We need the coil that feeds radio power at 27 MHz into a plasma of up to 1,600 W. It surrounds a quartz sleeve 23.4 mm across, and water runs through it at 1 L/min and up to 4 bar.

Let the sleeve's axis be z. Both ends go into compression unions for 3 mm tube, on the same side. One union's axis lies 13.5 mm above the sleeve's axis at z = 0, the other 13.5 mm below it at z = 12.5 mm. The unions begin 54 mm from the axis, and the tube should enter each by 15 to 20 mm. In the usual working position an earthed metal cone has its tip at z = 24 mm; stay 9 mm away. The matching circuit wants roughly 40 to 55 ohm from coil and legs together. We build 400 instruments a year, with one coil in each.

Current and water share one path, so the coil is wound from copper tube, 3 mm outside with a 0.5 mm wall. Each 100 W of loss warms 1 L/min by 1.4 K.

The mean radius is 13.5 mm. That leaves a 24 mm opening, 0.3 mm clear of the quartz all round, and lines the ends up with the unions.

Both legs must leave on the same side from opposite edges, which needs a half turn over: 1.5, 2.5 or 3.5. I estimate 31 ohm for 2.5 turns and 15 for the legs, 46 in all. With 1.5 turns it would be about 26, and with 3.5 over 70.

The pitch is 12.5 / 2.5 = 5 mm, so 2 mm of air parts the turns. The last turn ends at z = 14 mm, 10 mm from the cone. Legs of 72 mm enter the unions by 18 mm.

The part in FreeCAD (millimetres):

```python
"""Work coil. Along z; both legs leave toward +x."""

import FreeCAD as App
import Part
from FreeCAD import Vector

COIL_R = 13.5
COIL_PITCH = 5
COIL_TURNS = 2.5
COIL_TUBE, COIL_WALL, COIL_LEG = 3, 0.5, 72
WAY = Vector(1, 0, 0)


def leg(y, z):
    start = Vector(0, y, z)
    outer = Part.makeCylinder(COIL_TUBE / 2, COIL_LEG, start, WAY)
    bore = Part.makeCylinder(COIL_TUBE / 2 - COIL_WALL, COIL_LEG, start, WAY)
    return outer.cut(bore)


def sweep(r, path):
    section = Part.Wire(Part.Circle(Vector(0, COIL_R, 0), WAY, r).toShape())
    return path.makePipeShell([section], True, True)


height = COIL_PITCH * COIL_TURNS
turns = Part.makeHelix(COIL_PITCH, height, COIL_R)
turns.rotate(Vector(0, 0, 0), Vector(0, 0, 1), 90)
coil = sweep(COIL_TUBE / 2, turns).cut(sweep(COIL_TUBE / 2 - COIL_WALL, turns))
coil = coil.multiFuse([leg(COIL_R, 0), leg(-COIL_R, height)]).removeSplitter()

result = coil
Part.show(result)
```
